We need the shaft that carries a truck's slipping clutch and passes its torque both ways. Positions are in mm forward from the rear axle's centre.

- 12.9 to 16: bevel pinion, 5.1 mm D-bore with its flat 1.85 off axis, held by an M2 end screw.
- 16 to 18.5 and 21.5 to 24: ball bearings, 5 mm bore.
- 25 to 27 and 31.6 to 34.6: clutch plates with the same D-bore. The first needs a stop at 25. The second must slide; its sleeve, with a round bore of 5.1 mm or more, runs in a ball bearing and reaches the springs at 38.8. Between the plates, from 27.8 to 30.8, the clutch's gear turns on the shaft with a 5.16 mm bore.
- From 38.8: disc springs with a 4.2 mm bore, then an M4 lock nut as far as 44.6, adjustable.
- 46.5 to 51.5: a coupling with a 3 mm bore and a set screw at 49.1.

The springs push with 39 N. Torque is up to 0.25 N m, and all of it may leave at either end. Greased at the rear, dusty elsewhere. 30,000 a year.

All its diameters share one axis, so it is turned from free-cutting steel bar, with the flats milled and the surface blackened.

The journals are 4.99 mm for the 5 mm bearings. A 6.4 mm collar from 24.2 to 25 is the first plate's stop and stands 0.2 mm off the bearing. One long flat, 1.8 mm from the axis, keys both plates and lets the second slide as the clutch wears; cross pins would need holes and more assembly. The M4 thread runs from 37.8 to 46.5, so the nut has room to adjust, and a 3 mm neck before it gives the threading tool its run-out.

The front tail is 2.97 mm with a flat for the set screw. It is the weakest section: counting only the 2.58 mm circle that fits inside it, 0.25 N m gives about 74 N/mm², well within this steel. The rear end is tapped M2 for the pinion's screw. The pinion's flat runs to 16.2, just past the end of its D-bore at 16. A flat that stopped at 15.9, clear of the bearing, would hold the pinion 0.1 mm short of its place; the bearing there keeps 2.3 mm of full round to sit on.

The model, in FreeCAD:

```python
"""Slipper shaft."""

import FreeCAD as App
import Part
from FreeCAD import Vector

NOSE_SEATS, NOSE_X, END_FLOAT = (16, 21.5), 24, 0.2
SHAFT_D = 5
FLAT = 1.8
SHAFT_START = 12.9
COLLAR = 25
SPRINGS_AT, SLIPPER_END, TAIL = 38.8, 46.5, (3, 5)


def peg(z0, z1, d):
    """A round bar from z0 to z1."""
    return Part.makeCylinder(d / 2, z1 - z0, Vector(0, 0, z0))


def flat(z0, z1, at=FLAT):
    return Part.makeBox(5 - at, 6, z1 - z0, Vector(at, -3, z0))


def input_journal():
    """The part of an input shaft that lies in the gearbox."""
    return (
        peg(SHAFT_START, NOSE_X + END_FLOAT, SHAFT_D - 0.01)
        .fuse(peg(NOSE_X + END_FLOAT, COLLAR, 6.4))
        .cut(flat(SHAFT_START, NOSE_SEATS[0] + 0.2))  # runs past the pinion's D-bore
        .cut(peg(SHAFT_START, SHAFT_START + 5.5, 2))
        .cut(peg(SHAFT_START, SHAFT_START + 6.5, 1.6))
    )


def shaft_tail(z):
    return peg(z, z + TAIL[1], TAIL[0] - 0.03).cut(flat(z + 0.5, z + TAIL[1], 1.1))


result = (
    input_journal()
    .fuse(peg(COLLAR, SPRINGS_AT - 2.5, SHAFT_D - 0.01))
    .fuse(peg(SPRINGS_AT - 2.5, SPRINGS_AT - 1, 3))
    .fuse(peg(SPRINGS_AT - 1, SLIPPER_END, 4))  # M4
    .cut(flat(COLLAR, SLIPPER_END))
    .fuse(shaft_tail(SLIPPER_END))
    .removeSplitter()
)
Part.show(result)
```
